Each forelimb of an animatronic dinosaur is fitted after the torso's foam is on, by sliding it onto the end of a driven shoulder shaft. This part is the coupling. From its inner end as datum, the shaft's stub is 19.03 mm in diameter and 45 mm long. It has a 6 x 6 x 32 mm round-ended key in the middle of its length, standing 2.5 mm proud, and an M6 tapped hole opposite the key at 22.5 mm. The arm's own 19.05 mm steel rod begins where the stub ends, and stays with this part for good. The coupling must pass through a 44 mm opening in the foam. A stalled drive can put 230 N m through one arm at the ends of its travel. The fitter sees the joint only from behind, through an opening in the flank. Forty are needed a year.

Torque and alignment come from the shaft's key and a close bore. One screw only has to stop the arm sliding off.

The sleeve is turned from S355 bar, 38 mm outside, so it clears the 44 mm opening by 3 mm all round. Of its 65 mm length, 45 mm covers the stub with a reamed 19.08 mm bore. The last 20 mm is bored to 19.5 mm for the arm's rod, which is welded in. S355 suits that weld.

Stalled, 230 N m puts 24 kN on the key. Over the 26 mm straight length of a 32 mm key that is about 370 MPa, past the 345 MPa yield of S355 bar this thick, and a full stall on one arm can mark the keyway. Before any are made, the shaft must therefore get a key and seat 40 mm long, still in the middle of the stub, with 2.5 mm left at each end; its designer is asked for them. Over 34 mm of straight length the pressure falls to about 285 MPa. The sleeve covers the longer key from end to end. The broached keyway leaves 6.7 mm of wall. It runs right through, as a broach must.

A 2 mm lead-in cone helps the fitter find the stub. Opposite the keyway, a 6.6 mm hole with a shallow spot face takes the M6 screw and gives its head a flat seat.

The model, in CadQuery:

```python
"""Arm socket."""

import cadquery as cq

LEAD_IN = 0.5
ARM_STUB = 45
ARM_KEY = (40, 6, 6)  # in the shaft; its length is asked of the shaft's designer
ARM_SOCKET = (38, 65, 19.5, 2)
STUB_R = 19.05 / 2
KEY_FLOOR = STUB_R - 3.5

SOCKET_HOLES = [(11.2, 1), (6.6, 12)]  # spot face and screw hole
SOCKET_BORE, SOCKET_KEYWAY = round(2 * STUB_R + 0.03, 2), (ARM_KEY[1] + 0.04, KEY_FLOOR + ARM_KEY[2] + 0.3)

diameter, length, rod_bore, lead_in = ARM_SOCKET
part = (
    cq.Workplane("XY")
    .circle(diameter / 2)
    .extrude(length)
    .edges("%CIRCLE")
    .chamfer(LEAD_IN)
    .faces(">Z")
    .workplane()
    .cboreHole(SOCKET_BORE, rod_bore, length - ARM_STUB)
    .faces("<Z")
    .edges(cq.selectors.RadiusNthSelector(0))
    .chamfer(STUB_R + lead_in - SOCKET_BORE / 2)
)

keyway = cq.Workplane("XY").box(SOCKET_KEYWAY[1], SOCKET_KEYWAY[0], length, centered=(False, True, False))
part = part.cut(keyway)

for d, depth in SOCKET_HOLES:
    part = part.cut(cq.Workplane("YZ", origin=(-diameter / 2, 0, ARM_STUB / 2)).circle(d / 2).extrude(depth))

result = part
```
